This part joins a servo motor to the reducer of a robot's elbow and centres both in the cast arm housing. Levels are from the face on which the reducer bears: the reducer has a 113 mm pilot, 13 mm long, and a 133 mm flange with sixteen holes for M5 on a 123 mm circle; the housing's seat lies 18 mm behind, round a 106 mm bore; the motor's face lies 42 mm behind, with a 70 mm pilot and four M5 screws on a 90 mm circle.

A shaft seal, 72 mm across and 7 mm wide, sits 24 to 31 mm behind the face and keeps the grease in. The reducer's input gear rides on the motor shaft, so both pilots must be coaxial within 0.03 mm. Peak torque is 612 N m, and 200 are needed a year.

The 0.03 mm decides the shape. If the bore only ever narrows from the reducer's side, one chucking can cut every seat: 113 mm for the reducer, 72 mm for the seal, 70 mm for the motor. I turn it from 6061-T6, which keeps the elbow light.

Outside, a 133 mm flange, 18 mm thick, fills the space between reducer and housing. Behind it a 105.9 mm body centres the mount in the housing's bore and carries the motor.

Sixteen plain holes in the flange line up with the reducer's, so one set of M5 screws clamps reducer, mount and housing together. At 7 N m each gives about 7 kN; 16 × 7 kN × 0.15 × 61.5 mm = 1,030 N m, against the 612 N m peak.

The reducer's and seal's seats have long lead-ins for rubber. An M6 hole beside the motor's pilot leads grease into the reducer.

The model, in build123d:

```python
"""Elbow mount, turned about the y axis.

The face on which the reducer bears lies at y = 31, and behind it is toward -y: the housing's seat is at y = 13, the motor's face at y = -11.
"""

import math
from typing import NamedTuple
from build123d import *

class Holes(NamedTuple):
    """Equal holes along one axis, from the level of their mouth to the end of their full diameter."""

    axis: str
    spots: list
    mouth: float
    end: float
    d: float
    kind: str = "through"  # through, flat (a seat or counterbore), thread (blind), nut (tapped through), pin (reamed, blind), sunk (countersunk for a screw of size d)


class Motor(NamedTuple):
    """An AC servo motor with brake and encoder; its flange lies at 0."""

    frame: float
    corners: float
    length: float
    pilot: float
    pilot_height: float
    circle: float
    screw: int
    flange: float
    shaft: float
    shaft_length: float
    key: float
    grams: int
    rating: str


def ring(count, circle, start=0, centre=(0, 0)):
    turns = [math.radians(start + 360 * k / count) for k in range(count)]
    return [(centre[0] + circle / 2 * math.cos(a), centre[1] + circle / 2 * math.sin(a)) for a in turns]


def polar(radius, angle, centre=(0, 0)):
    return ring(1, 2 * radius, angle, centre)[0]


PITCH = {3: 0.5, 4: 0.7, 5: 0.8, 6: 1, 8: 1.25, 10: 1.5, 12: 1.75, 16: 2, 32: 1.5}
TAP_DRILL = {3: 2.5, 4: 3.3, 5: 4.2, 6: 5, 8: 6.8, 10: 8.5, 12: 10.2, 16: 14, 32: 30.5}
CLEAR = {3: 3.4, 4: 4.5, 5: 5.5, 6: 6.6, 8: 9, 10: 11, 12: 13.5}
SUNK_HEAD = 2.24
DRILL_POINT = 140
FIT = 0.04
WIDE_FIT = 0.1
WIDE_FROM = 100
LEAD = 0.5  # lead-in chamfer
RING_LEAD = (1.15, 2)  # width and depth of the lead-in that an O-ring enters by, at 30 degrees
ELBOW_MOTOR = Motor(80, 104, 158, 70, 3, 90, 5, 8, 19, 35, 6, 3300, "750 W 2.39 N m, 3.2 N m brake")


class Cycloid(NamedTuple):
    """A two-stage cycloidal reducer; its case flange bears at 0."""

    flange_d: float
    flange_t: float
    body_d: float
    pilot_l: float
    shaft_d: float
    face: float
    spots: list
    screw: int
    out_spots: list
    out_screw: int
    pin_r: float
    pin: float
    pin_l: float


ELBOW_GEAR = Cycloid(133, 22, 113, 13, 94, 49, ring(16, 123, 11.25), 5, ring(9, 64), 8, 39, 8, 20)
ELBOW_SEAT = 13
ELBOW_MOUNT_T = 18
ELBOW_MOUNT_L = 42
ELBOW_MOUNT_D = 106
ELBOW_FLANGE = ELBOW_SEAT + ELBOW_MOUNT_T
ELBOW_MOTOR_AT = ELBOW_FLANGE - ELBOW_MOUNT_L
ELBOW_SEAL = (32, 72, 7)
SEAL_AT = 11
ELBOW_MOUNT_HOLES = Holes("Y", ELBOW_GEAR.spots, ELBOW_FLANGE, ELBOW_SEAT, CLEAR[ELBOW_GEAR.screw])
ELBOW_MOTOR_THREADS = Holes("Y", ring(4, ELBOW_MOTOR.circle, 45), ELBOW_MOTOR_AT, ELBOW_MOTOR_AT + 10, ELBOW_MOTOR.screw, "thread")
ELBOW_INLET = Holes("Y", [polar(47, 270)], ELBOW_MOTOR_AT, ELBOW_FLANGE - ELBOW_GEAR.pilot_l - 1, 6, "nut")
WAY = {"X": Vector(1, 0, 0), "Y": Vector(0, 1, 0), "Z": Vector(0, 0, 1)}
CUT = Mode.SUBTRACT


def point(axis, spot, level):
    u, v = spot
    return Vector({"X": (level, u, v), "Y": (u, level, v), "Z": (u, v, level)}[axis])


def outline(*corners):
    """A polygon; a third number rounds that corner."""
    turn = sum(a[0] * b[1] - a[1] * b[0] for a, b in zip(corners, corners[1:] + corners[:1]))
    with BuildSketch() as shape:
        Polygon(*[c[:2] for c in (corners if turn > 0 else corners[::-1])], align=None)
        for u, v, radius in [c for c in corners if len(c) == 3]:
            fillet(shape.vertices().sort_by_distance((u, v, 0))[0], radius)
    return shape.sketch


def revolved(axis, corners, spots):
    radial = WAY["Y" if axis == "X" else "X"]
    plane = Plane((0, 0, 0), x_dir=radial, z_dir=radial.cross(WAY[axis]))
    solid = Solid.revolve(plane * outline(*corners).face(), 360, Axis((0, 0, 0), WAY[axis]))
    return [Pos(point(axis, spot, 0)) * solid for spot in spots]


def spun(axis, corners, spots=((0, 0),), mode=Mode.ADD):
    """Revolves (radius, level) corners about the axis through each spot."""
    add(revolved(axis, corners, spots), mode=mode)


def drilled_to(holes):
    """Where the drill's full diameter ends in a blind hole."""
    spare = 3 * PITCH[holes.d] if holes.kind == "thread" else 1
    return holes.end + math.copysign(spare, holes.end - holes.mouth)


def pilot_drill(holes):
    return {"thread": TAP_DRILL.get(holes.d), "nut": TAP_DRILL.get(holes.d), "pin": round(holes.d) - 0.2, "sunk": CLEAR.get(holes.d)}.get(holes.kind, holes.d)


def drill(*patterns, place=Location()):
    tools = []
    for holes in patterns:
        way, r = math.copysign(1, holes.end - holes.mouth), holes.d / 2
        if holes.kind in ("thread", "pin"):
            core, bottom = pilot_drill(holes) / 2, drilled_to(holes)
            tip = bottom + way * core / math.tan(math.radians(DRILL_POINT / 2))
            corners = [(0, holes.mouth), (r, holes.mouth), (r, holes.end), (core, holes.end), (core, bottom), (0, tip)]
        elif holes.kind == "sunk":
            core, head = pilot_drill(holes) / 2, SUNK_HEAD * r
            corners = [(0, holes.mouth), (head, holes.mouth), (core, holes.mouth + way * (head - core)), (core, holes.end), (0, holes.end)]
        else:
            end = holes.end + (0 if holes.kind == "flat" else way * 0.3)
            corners = [(0, holes.mouth), (r, holes.mouth), (r, end), (0, end)]
        tools += revolved(holes.axis, corners, holes.spots)
    add([place * tool for tool in tools], mode=CUT)


def broken(corners, *which, size=LEAD):
    """The same corners, with those whose number is named chamfered."""
    out = []
    for k, here in enumerate(corners):
        toward = lambda other: tuple(round(a + (b - a) * size / math.dist(here, other), 3) for a, b in zip(here, other))
        out += [toward(corners[k - 1]), toward(corners[(k + 1) % len(corners)])] if k in which else [here]
    return out


def pilot(d, play=None):
    """The radius of a spigot for a seat of that diameter."""
    return (d - (play or (WIDE_FIT if d > WIDE_FROM else FIT))) / 2


def turned(axis, corners, *holes):
    with BuildPart() as piece:
        spun(axis, corners)
        if holes:
            drill(*holes)
    return piece.part


def mount_inside(motor, gear, seal_seat, seal_at, motor_at, flange):
    """The bore of a drive's mount narrows from the reducer's seat by the seal's to the motor's, so that all three are bored in one chucking."""
    r, pocket = gear.body_d / 2, flange - gear.pilot_l - 1
    return [(r + RING_LEAD[0], flange), (r, flange - RING_LEAD[1]), (r, pocket), (seal_seat / 2 + RING_LEAD[0], pocket), (seal_seat / 2, pocket - RING_LEAD[1]), (seal_seat / 2, motor_at + seal_at),
            (motor.pilot / 2, motor_at + seal_at), (motor.pilot / 2, motor_at + LEAD), (motor.pilot / 2 + LEAD, motor_at)]


def elbow_mount_section():
    body, rim = pilot(ELBOW_MOUNT_D), ELBOW_GEAR.flange_d / 2
    outside = [(body, ELBOW_MOTOR_AT), (body, ELBOW_SEAT), (rim, ELBOW_SEAT), (rim, ELBOW_FLANGE)]
    return broken(outside + mount_inside(ELBOW_MOTOR, ELBOW_GEAR, ELBOW_SEAL[1], SEAL_AT, ELBOW_MOTOR_AT, ELBOW_FLANGE), 0, 3)


result = turned('Y', elbow_mount_section(), ELBOW_MOUNT_HOLES, ELBOW_MOTOR_THREADS, ELBOW_INLET)
```
